This link turns on a stepper's shaft and carries the elbow of a robot arm that must place a nozzle within 0.5 mm. From the shaft's axis and upper end, the 5 mm shaft has a flat 12 mm long, facing away from the elbow; the elbow axis is 64 mm out, where the bearings' inner rings (5 mm bore, 7.6 mm outside) end at -0.5 mm and a 5 mm pin's M4 thread begins at 8 mm; the forearm's top is at 0.5 mm and another arm passes at 11 mm; a 3 mm stop pin, 8 mm out towards the elbow, must reach down to -16 mm, into a slot in a plate whose top is at -14 mm; and a hose clip's M2 screw sits 25.5 mm out and 13.1 mm to the right. The motor gives 0.12 N m, a hand may push up with 10 N at 77 mm from the elbow, ethanol wipes the arm, and 300 are needed a year.

The 64 mm between shaft and elbow sets where the nozzle lands, so both bores are reamed in one set-up in a part milled from aluminium. Polished nickel protects it from the wiping.

The hub's bore is blind and 12 mm deep: the arm stands on the shaft's end, which fixes its height without measuring. Two M3 set screws bear on the flat. The stop pin is pressed into the hub's underside.

The blade is 6 mm thick and runs 3 mm under the other arm. At the elbow a 7.6 mm spigot, 2.5 mm long, presses on the inner rings only and holds the blade 1.5 mm above the forearm. The weakest place is this eye, with 9 mm of metal beside the hole: 10 x 77 / (9 x 6²/6) = 14 MPa.

The blade bows out by 19 mm on one side, because a straight bar as wide as the 13 mm hub would end 6.6 mm short of the hose clip's screw. Four holes of 5 to 8 mm take about 2.4 g out of the bow.

CAD program (CadQuery, mm):

```python
"""Left upper arm.

x runs from the shaft's axis to the elbow, and z = 0 is the hub's underside, 12 mm below the shaft's upper end.
LIFT_TOP, HUB_Z, SET_SCREWS and LEFT_TOP are heights in the whole machine, where the shaft ends at 174.
"""

from math import cos, radians, sin
import cadquery as cq

PITCH = {1.6: 0.35, 2: 0.4, 2.5: 0.45, 3: 0.5, 4: 0.7, 5: 0.8, 10: 1}
CORE = {1.6: 1.25, 2: 1.6, 2.5: 2.05, 3: 2.5, 4: 3.3, 5: 4.2, 10: 9}
REAM_END = 0.3  # a pin driven home seats on the end of the reaming, so far above its hole's floor
DOWEL_PRESS = (2.98, 4 + REAM_END)


def polar(centre, radius, angle):
    return centre[0] + radius * cos(radians(angle)), centre[1] + radius * sin(radians(angle))


LIFT_TOP = 160
LIFT_T = 6
LIFT_UNDER = LIFT_TOP - LIFT_T
UPPER = 64
HUB_R, HUB_L, HUB_Z, ARM_T = 6.5, 8, 162, 6
SHAFT_L, SET_SCREWS = 20, (165.5, 170.5)  # a hub stands on its shaft's end, and two screws bear on the flat
LEFT_TOP = 182
ELBOW_R = 7
SPIGOT_H = 2.5
RACES = (5, 7.6, 13)  # bore, inner ring, outside: bearing 695 in the left forearm
BULGE, BULGE_HOLES = 19, [(20, -7, 6), (31, -10, 8), (43, -9, 8), (53, -5, 5)]
STOP_R = 8
CLIP_EYE = 5.1
UPPER_CLIP = (25.5, -8)

height = LEFT_TOP - HUB_Z
under = height - ARM_T

# the blade, bowed to the right (-y)
arm = (
    cq.Workplane("XY", origin=(0, 0, under))
    .moveTo(*polar((0, 0), HUB_R, -120))
    .threePointArc((UPPER / 2 + 3, -BULGE), polar((UPPER, 0), ELBOW_R, -50))
    .threePointArc((UPPER + ELBOW_R, 0), polar((UPPER, 0), ELBOW_R, 110))
    .threePointArc((UPPER / 2 + 6, 2.5), (HUB_L, HUB_R))
    .lineTo(0, HUB_R)
    .threePointArc((-HUB_R, 0), polar((0, 0), HUB_R, -120))
    .close()
    .extrude(ARM_T)
)

hub = cq.Workplane("XY").center(HUB_L / 2, 0).slot2D(HUB_L + 2 * HUB_R, 2 * HUB_R).extrude(under)
spigot = (
    cq.Workplane("XY", origin=(UPPER, 0, under))
    .circle(RACES[1] / 2)  # bears on the inner rings
    .extrude(-SPIGOT_H)
)
arm = arm.union(hub).union(spigot)

bottom = cq.Workplane("XY")
for x, y, d in [(UPPER, 0, RACES[0]), *BULGE_HOLES]:
    arm = arm.copyWorkplane(bottom).moveTo(x, y).circle(d / 2).cutBlind(height)

arm = (
    arm.copyWorkplane(bottom)
    .circle(5 / 2)
    .cutBlind(LIFT_UNDER + SHAFT_L - HUB_Z)
    .copyWorkplane(bottom)
    .moveTo(STOP_R, 0)
    .circle(DOWEL_PRESS[0] / 2)
    .cutBlind(DOWEL_PRESS[1])
    .copyWorkplane(cq.Workplane("YZ", origin=(-HUB_R, 0, 0)))
    .pushPoints([(0, z - HUB_Z) for z in SET_SCREWS])
    .circle(3 / 2)
    .cutBlind(HUB_R)
)

# tapped M2 for the clip, from the arm's underside
clip = cq.Workplane("XY", origin=(UPPER_CLIP[0], UPPER_CLIP[1] - CLIP_EYE, under))
arm = (
    arm.copyWorkplane(clip)
    .circle(2 / 2)
    .cutBlind(3.2)
    .copyWorkplane(clip)
    .circle(CORE[2] / 2)
    .cutBlind(3.2 + 3 * PITCH[2])
)

result = arm
```
